This fitting ends a drone's left inner wing; a rotor boom hangs from it and an outer panel plugs into it. Measure from the spar's axis at the joint plane. The carbon spar, 32 mm in diameter, ends 1 mm inboard. Two aluminium posts, 11 mm in diameter with 31.75 x 3 mm lower flanges, stand 32 mm inboard: one 27 mm ahead, from 24 below to 11 above, the other 86 aft, from 20 below to 7 above. They carry the bolts' clamp force, 2 kN each, onto the boom's nylon saddle under their flanges. Between them, 37 aft, a 30 x 15 mm power socket faces down, its face 18 below. The panel brings an 8 mm pin 58 ahead and 4 below, a 10 mm signal plug 60 aft and 5 below, and on the upper side a 2 kN latch 40 aft, whose keeper has four 6 mm studs. The wing is 38 mm thick inside its 0.8 mm skins, which must slide 2 mm. One rotor at full thrust twists the fitting about the spar with 80 N m. Yearly need: 100.

The twist has to reach the spar through glue. A boss grips 43 mm of tube, so the bond sees 80,000 / (π × 32 × 43 × 16) = 1.2 MPa, which is low for epoxy.

Round that boss I build a box: a 4 mm web in line with the boom and a 3 mm end wall at the joint. Thin 1.5 mm flanges follow the wing's inside, and the skins slide on them unbonded.

The posts stand in 11.2 mm bores with 2.9 mm of wall. Their flanges lie in pads underneath, and their tops stand 0.3 mm proud of the cup floors, so the bolts squeeze metal and not this fitting's nylon. The boom's nylon saddle stays in the clamp, where the wide flanges spread each bolt's 2 kN to 3 MPa.

The keeper's holes are 6.6 mm for 6 mm studs. Bedded in epoxy, all four share the latch's pull.

So many seats in one curved envelope suit printing in PA12. At 100 a year, a mould with this many slides would not pay.

The model, in FreeCAD:

```python
"""Left boom rib. x runs outboard, y aft and z up; the spar's axis meets the joint plane at (672, 820, 11)."""

import math
import FreeCAD as App
import Part
from FreeCAD import Vector

SKIN = 0.8
GLUE = 0.12
SLIDE = 0.3  # play of a pin or tube that slides in a sintered bore
SEAM = 0.3  # half the gap between sections that come apart
LAP = 12
FOIL_EDGE = 0.3  # half the trailing edge inside the skins
PANEL_X = 672
WING_FOIL = dict(thick=0.14, camber=0.04)
CENTRE_ROWS = [(20, 552, 1130, 320, 0), (60, 574, 1102, 319, 0), (104, 601, 1074, 317, 0), (160, 634, 1048, 312, 0), (230, 665, 1029, 304, 0),
               (320, 690, 1016, 294, 0), (450, 708, 1005, 283, 0), (PANEL_X, 720, 993, 273, 0)]
SPAR_Y = 820
SPAR_Z = 11
SPAR_D = 32
SLIP = 2  # the centre skins end this far short of the panels, loose on the boom ribs
WING_PIN_AT, WING_PLUG_AT = (762, 7), (880, 6)
BOOM_X = 640
BOOM_BOLTS = [(BOOM_X, 793, 22), (BOOM_X, 906, 18)]


class BOLT:
    head = 16
    hole = 6.6


CUP_D = 28
SADDLE_SEATS = (-13, -9)


class FRONT_POST:
    d = 11
    flange = 31.75
    thick = 3


class BOOM_RIB:
    web = 4
    end = 3
    wall = 1.5
    reach = 12
    flanges = (755, 930)
    tail = 975


BOOM_PLUG_AT = (BOOM_X, 857, -7)


class LATCH:
    y = 860
    keeper_screws = ((-8, 16), (8, 16))
    toes = ((-8, 7), (8, 7))
    stud_deep = 4.5


STUD_HOLE = 6.6  # ISO 273 medium; a keeper's waxed studs are bedded in epoxy, so that all four bear the latch's pull


class INSERT:  # heat-set, M3
    d = 4
    long = 6


class POWER_PLUG:
    wide = 30
    thick = 15
    long = 20


class SIGNAL_PLUG:
    wide = 10
    thick = 10
    long = 11


class PLUG_FLANGE:  # each blind-mate half stops on its flange, which takes the mating force, and a key behind it clocks it
    rim = 1.5
    thick = 2
    key = 2
    key_long = 6
    boss = 3.5


def curve(rows):
    """The values of rows at any station, on a natural cubic spline."""
    knots = [row[0] for row in rows]
    steps = [b - a for a, b in zip(knots, knots[1:])]
    columns, bends = list(zip(*rows))[1:], []
    for values in columns:
        upper, right = [0], [0]
        for i in range(1, len(steps)):
            pivot = 2 * (steps[i - 1] + steps[i]) - steps[i - 1] * upper[-1]
            turn = (values[i + 1] - values[i]) / steps[i] - (values[i] - values[i - 1]) / steps[i - 1]
            upper.append(steps[i] / pivot)
            right.append((6 * turn - steps[i - 1] * right[-1]) / pivot)
        bend = [0] * len(knots)
        for i in range(len(steps) - 1, 0, -1):
            bend[i] = right[i] - upper[i] * bend[i + 1]
        bends.append(bend)

    def at(station):
        i = min(max(sum(knot <= station for knot in knots) - 1, 0), len(steps) - 1)
        b = (station - knots[i]) / steps[i]
        a = 1 - b
        return [a * v[i] + b * v[i + 1] + ((a**3 - a) * m[i] + (b**3 - b) * m[i + 1]) * steps[i] ** 2 / 6 for v, m in zip(columns, bends)]
    return at


def spaced(first, last, count):
    """Evenly spaced stations from first to last."""
    return [first + (last - first) * k / count for k in range(count + 1)]


def solve(rising, low, high):
    """Where a rising function passes zero."""
    for _ in range(24):
        middle = (low + high) / 2
        low, high = (low, middle) if rising(middle) > 0 else (middle, high)
    return middle


def normal(surface, u, t):
    return (surface(u + 0.01, t) - surface(u - 0.01, t)).cross(surface(u, t + 1e-4) - surface(u, t - 1e-4)).normalize()


def trace(point, first, last, count):
    """A spline along point(t)."""
    ways = [(point(t + 1e-3) - point(t - 1e-3)) * (500 * (last - first) / count) for t in (first, last)]
    spline = Part.BSplineCurve()
    spline.interpolate(Points=[point(t) for t in spaced(first, last, count)], Parameters=[float(k) for k in range(count + 1)],
                       InitialTangent=ways[0], FinalTangent=ways[1])
    return spline.toShape()


def pos(x, y, z=0):
    return App.Placement(Vector(x, y, z), App.Rotation())


def upright(x, y, z=0):
    """A place on a post's axis, turned so that the seams of round shapes lie in the rib's web."""
    return App.Placement(Vector(x, y, z), App.Rotation(Vector(0, 0, 1), 90))


def facing(point, up, ahead):
    """A place with its z along up and its y toward ahead."""
    x_dir = ahead.cross(up)
    return App.Placement(point, App.Rotation(x_dir, up.cross(x_dir), up, "ZXY"))


def block(x0, x1, y0, y1, z0, z1):
    return Part.makeBox(x1 - x0, y1 - y0, z1 - z0, Vector(x0, y0, z0))


def rod(place, d, z0, z1):
    return Part.makeCylinder(d / 2, z1 - z0, Vector(0, 0, z0)).transformed(place.toMatrix())


def prism(place, wide, long, radius, z0, z1):
    box = block(-wide / 2, wide / 2, -long / 2, long / 2, z0, z1)
    corners = [e for e in box.Edges if e.BoundBox.ZLength > (z1 - z0) / 2]
    return box.makeFillet(radius, corners).transformed(place.toMatrix())


def plug_body(place, plug, grow, z0, z1):
    """A connector's outline, grown all round; its width lies along y."""
    r = plug.thick / 2 + grow
    if plug.wide <= plug.thick:
        return rod(place, 2 * r, z0, z1)
    c = (plug.wide - plug.thick) / 2
    outline = Part.Wire([
        Part.makeLine(Vector(r, -c, z0), Vector(r, c, z0)),
        Part.Arc(Vector(r, c, z0), Vector(0, c + r, z0), Vector(-r, c, z0)).toShape(),
        Part.makeLine(Vector(-r, c, z0), Vector(-r, -c, z0)),
        Part.Arc(Vector(-r, -c, z0), Vector(0, -c - r, z0), Vector(r, -c, z0)).toShape(),
    ])
    return Part.Face(outline).extrude(Vector(0, 0, z1 - z0)).transformed(place.toMatrix())


def lead_in(place, d, z, outward, size=0.8):
    """The chamfer at a bore's mouth, which lies at z and opens toward outward (1 or -1)."""
    cone = Part.makeCone(d / 2 - 0.1, d / 2 + size + 0.1, size + 0.2, Vector(0, 0, z - outward * (size + 0.1)), Vector(0, 0, outward))
    return cone.transformed(place.toMatrix())


X_AXIS = Vector(1, 0, 0)
ALONG_X = App.Placement(Vector(0, 0, 0), App.Rotation(Vector(0, 1, 0), 90))
FLIP = App.Placement(Vector(0, 0, 0), App.Rotation(Vector(1, 0, 0), 180))


def aerofoil(rows, thick, camber):
    """The surface inside a wing's skins: t runs from the trailing edge below (-1) round the nose to the trailing edge above (1)."""
    plan = curve(rows)

    def surface(x, t):
        lead, trail, height, rise = plan(x)
        s = t * t
        half = 5 * thick * (0.2969 * t + math.copysign(1, t) * s * (-0.126 - 0.3516 * s + 0.2843 * s**2 - 0.1036 * s**3))  # NACA four-digit thickness
        return Vector(x, lead + (trail - lead) * s, rise + height * (half + 4.88 * camber * s * (1 - s) * (1 - 0.38 * s)) + FOIL_EDGE * t * s)
    return surface


def foil(surface, x, t, out):
    """The point that lies out beyond the surface, in the same section."""
    way = normal(surface, x, t)
    way = way - X_AXIS * way.dot(X_AXIS)
    return surface(x, t) + way * (out / way.dot(way))


def foil_t(surface, x, y):
    return solve(lambda t: surface(x, t).y - y, 0, 1)


def foil_section(surface, x, out):
    """The whole outline inside the skins; deeper inside them it ends where it gets too thin."""
    end = math.sqrt(1 - 1.8 * FOIL_EDGE / (surface(x, 1).y - surface(x, 0).y))
    if out <= -0.2:
        end = solve(lambda t: 1.5 - foil(surface, x, t, out).z + foil(surface, x, -t, out).z, 0.55, 1)
    outline = trace(lambda t: foil(surface, x, t, out), -end, end, 32)
    first, last = outline.valueAt(outline.FirstParameter), outline.valueAt(outline.LastParameter)
    return Part.Wire([outline, Part.makeLine(last, first)])


def foil_solid(surface, stations, out):
    return Part.makeLoft([foil_section(surface, x, out) for x in stations], True)


CENTRE = aerofoil(CENTRE_ROWS, **WING_FOIL)
WING_PIN, WING_PLUG = (pos(PANEL_X, *at) * ALONG_X for at in (WING_PIN_AT, WING_PLUG_AT))
BOOM_PLUG = pos(*BOOM_PLUG_AT) * FLIP
LATCH_T = foil_t(CENTRE, PANEL_X, LATCH.y)
WING_LATCH = facing(foil(CENTRE, PANEL_X, LATCH_T, SKIN), normal(CENTRE, PANEL_X, LATCH_T), Vector(-1, 0, 0))


def keeper_holes(latch):
    """Where the keeper's studs stand; the first two are hollow and take its screws."""
    return [latch * pos(x, y) for x, y in LATCH.keeper_screws + LATCH.toes]


def insert_seat(at):
    return rod(at, INSERT.d, -INSERT.long - 1, 0.5)


def keeper_seats(latch):
    """What a fitting loses to a latch's keeper: seats for its studs, and holes for its screws' inserts."""
    studs = keeper_holes(latch)
    return [*[rod(at, STUD_HOLE, -LATCH.stud_deep, 3) for at in studs], *[insert_seat(at * pos(0, 0, -LATCH.stud_deep)) for at in studs[:2]]]


def plug_key(at, plug, grow, z0, z1):
    key = block(-PLUG_FLANGE.key / 2 - grow, PLUG_FLANGE.key / 2 + grow, 0, plug.wide / 2 + PLUG_FLANGE.rim - 0.2 + grow, z0, z1)
    return key.transformed(at.toMatrix())


def plug_seat(at, plug):
    """The bore in which one half of a plug pair is bonded, its keyway, and the counterbore whose floor stops the flange."""
    bore, keyway, flange = ((-deep, 4) for deep in (plug.long + 4, SEAM + PLUG_FLANGE.key_long + 0.3, SEAM + PLUG_FLANGE.thick))
    return [plug_body(at, plug, 0.1, *bore), plug_key(at, plug, 0.1, *keyway), plug_body(at, plug, PLUG_FLANGE.rim + 0.2, *flange)]


def cup_hollow(x, y, seat):
    """The recess round a thumb bolt's head, and its hole."""
    place = upright(x, y, seat)
    return [Part.makeCone(BOLT.head / 2 + 1, CUP_D / 2 - 1.2, 4).transformed(place.toMatrix()), rod(place, CUP_D - 2.4, 4, 30), rod(upright(x, y), BOLT.hole, -40, 40)]


def make_left_boom_rib():
    """A box that ends the centre wing, bonded on the spar: the boom's posts and socket, the outer panel's pin, socket and keeper."""
    r, stations, end, spar = BOOM_RIB, spaced(BOOM_X - 25, PANEL_X + 5, 3), PANEL_X - SEAM, pos(0, SPAR_Y, SPAR_Z) * ALONG_X
    part = block(BOOM_X - r.reach, end, *r.flanges, -20, 40).fuse(block(end - SLIP - LAP, end, 700, r.tail, -20, 40)).removeSplitter()  # the skins slide on this sleeve
    part = part.cut(foil_solid(CENTRE, stations, -GLUE - r.wall))
    part = part.fuse([block(BOOM_X - r.web / 2, BOOM_X + r.web / 2, r.flanges[0] - 3, r.flanges[1] + 3, -20, 40), block(end - r.end, end, 700, r.tail, -20, 40)]).removeSplitter()
    part = part.fuse([rod(spar, SPAR_D + 6, BOOM_X - r.reach, end), rod(WING_PIN, 14, -20, -SEAM), plug_body(WING_PLUG, SIGNAL_PLUG, PLUG_FLANGE.boss, -SIGNAL_PLUG.long, -SEAM)]).removeSplitter()
    part = part.fuse([
        plug_body(BOOM_PLUG, POWER_PLUG, PLUG_FLANGE.boss, -POWER_PLUG.long - 6, 4),
        block(-14, 14, 2, 22, -13, 2).transformed(WING_LATCH.toMatrix()),
        block(BOOM_X, end, BOOM_BOLTS[1][1] - 1, BOOM_BOLTS[1][1] + 1, -20, 40),
    ]).removeSplitter()
    part = part.fuse([solid for x, y, seat in BOOM_BOLTS for solid in (rod(upright(x, y), CUP_D + 2 * SLIP + 1, seat - 2.5, 40), rod(upright(x, y), FRONT_POST.d + 6, -20, seat))]).removeSplitter()
    part = part.common(foil_solid(CENTRE, stations, -GLUE))
    for (x, y, seat), foot in zip(BOOM_BOLTS, SADDLE_SEATS):  # a post's flange lies on a pad, and its end stands proud of the cup's floor
        pad = foot + FRONT_POST.thick
        post = upright(x, y)
        cone = Part.makeCone(FRONT_POST.flange / 2, FRONT_POST.d / 2, 4).transformed(upright(x, y, pad + 4).toMatrix())
        part = part.fuse([rod(post, FRONT_POST.flange, pad, pad + 4), cone]).removeSplitter()
        part = part.cut([*cup_hollow(x, y, seat - SEAM), rod(post, FRONT_POST.d + 0.2, -20, seat), rod(post, FRONT_POST.flange + SLIDE, -20, pad), lead_in(post, FRONT_POST.d + 0.2, pad, -1)])
    part = part.cut([rod(spar, SPAR_D + 0.2, 600, 700), rod(WING_PIN, 8 + SLIDE, -22, 1), *plug_seat(WING_PLUG, SIGNAL_PLUG), rod(WING_PLUG, 7, -40, 0), *keeper_seats(WING_LATCH)])
    part = part.cut(plug_seat(BOOM_PLUG, POWER_PLUG))
    part = part.cut(prism(BOOM_PLUG * pos(-10, 0, 4 - POWER_PLUG.long) * ALONG_X, 10, 24, 4.9, -10, 10))  # the leads' way to the socket's side
    return part.removeSplitter()


result = make_left_boom_rib()
Part.show(result)
```
